- Job: the visible ring round a swimming unit in a pool wall. It covers the suction grille and lines the opening in its middle.
- Datum: the unit's axis, with z = 0 at the wall face and z positive into the pool. Sizes in mm.
- Grille: a flat seat at z = 77, out to radius 237. It has four screw wells, 19 across at radius 177.5, to be hidden.
- Six centring ribs in the grille: inner edges at radius 154.3 at z = 73, and 152.3 at z = −34.
- Two notches in the grille at 0° and 180°, 12.5 wide. Their roof lies at z = −31 at radius 155 and falls outward at 25°.
- Inside stands a plate of radius 149 whose back is at z = −59.5. Little suction water may pass between it and this part.
- Reach into the pool: z = 140 at most.
- Swimmers' hands and feet touch it, in chlorinated water.
- No screws in sight. 2,000 a year.

Skin contact and chlorinated water call for polished 316 stainless. A sheet 1.2 thick is enough for a cover that the grille backs. At 2,000 a year it is deep drawn from a laser-cut disc, then trimmed and pierced.

The rim sits on the grille at radius 234.5. The crown rises to z = 124, inside the 140 limit, and spans the screw wells. It is eccentric, lower and wider at the bottom.

The sleeve tapers from radius 153.3 to 150.4 over 164, about 1°, which lets the punch out. Its outside leaves 0.2 to 0.3 to the centring ribs. It runs on to z = −62, past the inner plate's back, and leaves only a 1.4 ring there for water.

Two tabs, 12 wide and 16 long, are cut in the sleeve and bent out 12° into the notches. The sloping roof turns that bend into a pull that seats the rim, with no screw to see. To take the trim off, the tabs must be bent back.

The part in CadQuery (millimetres):

```python
"""Trim."""

import cadquery as cq

GRILLE_TOP = 77
TRIM_T, TRIM_END = 1.2, -62
TAB_ROOT = -46
TAB_LENGTH = 16
TAB_W = 12
TAB_ANGLE = 12
TRIM_ROWS = [(234.5, GRILLE_TOP, 234.5, GRILLE_TOP, 234.5), (232, 89, 232.6, 86, 232), (223, 106, 228.5, 97.5, 223), (208, 117, 222, 106, 209), (193, 123.5, 217, 110.5, 196.5),
             (189.5, 124.3, 214, 111.7, 193.5), (186, 122.8, 211, 111.6, 190.5), (172, 113, 185, 109, 174), (158.5, 107.5, 158.5, 107.5, 158.5),
             (154.9, 105.7, 154.9, 105.7, 154.9), (153.3, 102, 153.3, 102, 153.3), (150.4, TRIM_END, 150.4, TRIM_END, 150.4)]
TRIM_BANDS = [(0, 4), (4, 6), (6, 8), (8, 10), (10, 11)]  # dome, crest, face, throat, sleeve


def sleeve_r(z):
    """The radius inside the trim's sleeve."""
    (r0, z0, *_), (r1, z1, *_) = TRIM_ROWS[-2:]
    return r0 + (r1 - r0) * (z - z0) / (z1 - z0)


def trim_rings(depth, rows=TRIM_ROWS):
    """The trim's rings, this deep under its show side."""
    rings = []
    for before, row, after in zip(rows[:1] + rows, rows, rows[1:] + rows[-1:]):
        moved = []
        for pick in (lambda r: cq.Vector(r[0], r[1]), lambda r: cq.Vector(r[2], r[3]), lambda r: cq.Vector(r[4], (r[1] + r[3]) / 2)):
            along = sum(((pick(b) - pick(a)).normalized() for a, b in ((before, row), (row, after)) if a != b), cq.Vector())
            along = cq.Vector(0, 1) if row == TRIM_ROWS[0] else along.normalized()  # the rim is cut square
            moved.append(pick(row) + cq.Vector(-along.y, along.x) * depth)
        top, low, side = moved
        if row[0] == row[2]:
            ring = cq.Wire.makeCircle(side.x, cq.Vector(0, 0, side.y), cq.Vector(0, 0, 1))
            rings.append(ring.rotate(cq.Vector(0, 0, 0), cq.Vector(0, 0, 1), 90))  # seam on +y, as on the ellipses
        else:
            across = cq.Vector(0, top.x + low.x, top.y - low.y)
            center = cq.Vector(0, (top.x - low.x) / 2, (top.y + low.y) / 2)
            rings.append(cq.Wire.makeEllipse(across.Length / 2, side.x, center, cq.Vector(0, -across.z, across.y), across))
    return rings


def band(*rings):
    """The skin through the rings, without the loft's flat ends."""
    loft = cq.Solid.makeLoft(list(rings), len(rings) == 2)
    return [face for face in loft.Faces() if face.geomType() != "PLANE"]


def trim_skin(rings):
    return [face for first, last in TRIM_BANDS for face in band(*rings[first : last + 1])]


show, back = trim_rings(0), trim_rings(TRIM_T)
rim = cq.Face.makeFromWires(show[0], [back[0]])
skin = trim_skin(show) + trim_skin(back) + [rim] + band(show[-1], back[-1])
sheet = cq.Solid.makeSolid(cq.Shell.makeShell(skin)).fix()

# two tabs, bent out into the grille's notches
root_r = sleeve_r(TAB_ROOT)
windows = (
    cq.Workplane("XY", origin=(0, 0, TAB_ROOT))
    .pushPoints([(root_r, 0), (-root_r, 0)])
    .box(10, TAB_W + 4, TAB_LENGTH + 2, centered=(True, True, False))
)
tab = (
    cq.Workplane("XY")
    .box(TRIM_T, TAB_W, TAB_LENGTH, centered=(True, True, False))
    .rotate((0, 0, 0), (0, 1, 0), TAB_ANGLE)
    .translate((root_r + TRIM_T / 2 - 0.05, 0, TAB_ROOT - 0.3))
)

result = (
    cq.Workplane(obj=sheet)
    .cut(windows)
    .union(tab)
    .union(tab.rotate((0, 0, 0), (0, 0, 1), 180))
)
```
